Background: each cleaning head of a floor robot hangs on four equal arms, so that it rises and sinks without tilting. This is one arm.

1. Two parallel pivots, 100 mm apart. All arms must match, or the head binds.
2. Each pivot has a pressed-in polymer bush: 11 mm seat with 0.08 mm of interference, barrel 4.2 mm long, flange 15 mm across. One bush goes in from each face, and its barrel should stand through by 0.2 mm.
3. The flange needs support over its whole face.
4. Load: up to 1,000 N along the arm, pull or push, when one end of a head snags at the floor. The tyres thrust with about 310 N, and the arms sit 90 and 124 mm above the floor, so the lever multiplies it.
5. It swings about 12 degrees each way from near level, close to other parts, in splashes.
6. 2,400 a year.

A flat bar with round ends does the job. The bush's barrel, less its 0.2 mm, makes the plate 4 mm thick. The 15 mm flange wants a wider end, so I take 18 mm, which leaves 1.5 mm all round it and 3.5 mm of metal beside each eye. Those two strips carry 1,000 N over 2 × 3.5 × 4 = 28 mm², about 36 MPa, against a yield point of 235 MPa. Plain S235 is ample, and a narrower waist would save little.

At 2,400 a year the outline is laser-cut. The eyes are then reamed to 11 mm, because a laser-cut hole alone isn't true enough for a press fit of 0.08. Both faces are alike, so the bar can't be fitted the wrong way round. Tumbling takes off the burrs, and zinc plating keeps off the rust.

The model, in OpenSCAD:

```openscad
// Link.

$fn = 96;

SIDES = [-1, 1];  // left, right
LINK_L = 100;
LINK_W = 18;
LINK_T = 4;
LINK_EYE = 11;

module link() {
    linear_extrude(LINK_T, center = true)
        difference() {
            hull()
                for (s = SIDES)
                    translate([s * LINK_L / 2, 0])
                        circle(d = LINK_W);
            for (s = SIDES)
                translate([s * LINK_L / 2, 0])
                    circle(d = LINK_EYE);
        }
}

link();
```
